Design the rollers that keep a lead screw from turning while it slides.

- The screw has two flats, each 13 mm from its axis. One roller bears on each flat, at two places along the screw: four rollers in all.
- Each turns on a 2 mm ceramic pin, 17 mm from the screw's axis and parallel to the flat.
- Rollers and pins sit in a guide ring 44 mm across, and nothing may stand out of it.
- The nut's friction twists the screw with up to 1.4 N·m.
- The screw moves at 16.6 mm/s. One of these screws also holds a needle platform against roll, so play counts.
- No metal and no grease, since the motor works in an MRI scanner.
- Forty-eight rollers a year.

Pin and flat are 4 mm apart, which sets the diameter at 8 mm. The length is mine to choose, and it matters: the twist presses on the end of each roller, so a longer one has a longer lever.

At 10 mm, less its chamfers, the two ends of a pair are 9.2 mm apart. Each pair takes half the twist, so a roller sees 700/9.2 = 76 N. At half the length that force would more than double. The outer corners stay within a 21.6 mm radius, inside the 22 mm ring.

Acetal runs dry on a ceramic pin. The bore is 2.05 mm: enough to turn freely, and little enough that the screw can rock only about 0.3° either way.

The outer edges have 0.4 mm chamfers. Each roller is turned, drilled and parted off from bar.

CAD program (build123d, mm):

```python
"""Roller."""

from build123d import *

LEAD_IN = 0.4
ROLLER_D = 8
ROLLER_W = 10
ROLLER_PIN_D = 2
ROLLER_PLAY = 0.05


def outline(corners, plane=Plane.XY):
    """A sketch through (x, y, corner radius, radius of the edge that follows: + bulges to its left)."""
    corners = [(*c, 0, 0)[:4] for c in corners]
    with BuildSketch() as sketch:
        with BuildLine():
            for (x, y, _, bulge), end in zip(corners, corners[1:] + corners[:1]):
                RadiusArc((x, y), end[:2], bulge) if bulge else Line((x, y), end[:2])
        make_face()
        for x, y, radius, _ in corners:
            if radius:
                fillet(sketch.vertices().sort_by_distance((x, y, 0))[0], radius)
    face = sketch.sketch.faces()[0]
    return plane * (face if face.normal_at().Z > 0 else -face)


def turn(*points, mode=Mode.ADD):
    """Revolves the half section (r, z, radius of the edge that follows) about Z."""
    revolve(outline([(r, z, 0, *arc) for r, z, *arc in points], Plane.XZ), Axis.Z, mode=mode)


def tube(outer, inner, z0, z1, lead=0):
    """A plain ring, with a lead-in on both outer edges."""
    r = outer / 2
    skin = [(r - lead, z0), (r, z0 + lead), (r, z1 - lead), (r - lead, z1)] if lead else [(r, z0), (r, z1)]
    turn((inner / 2, z0), *skin, (inner / 2, z1))


with BuildPart() as roller:
    tube(ROLLER_D, ROLLER_PIN_D + ROLLER_PLAY, -ROLLER_W / 2, ROLLER_W / 2, LEAD_IN)

result = roller.part
```
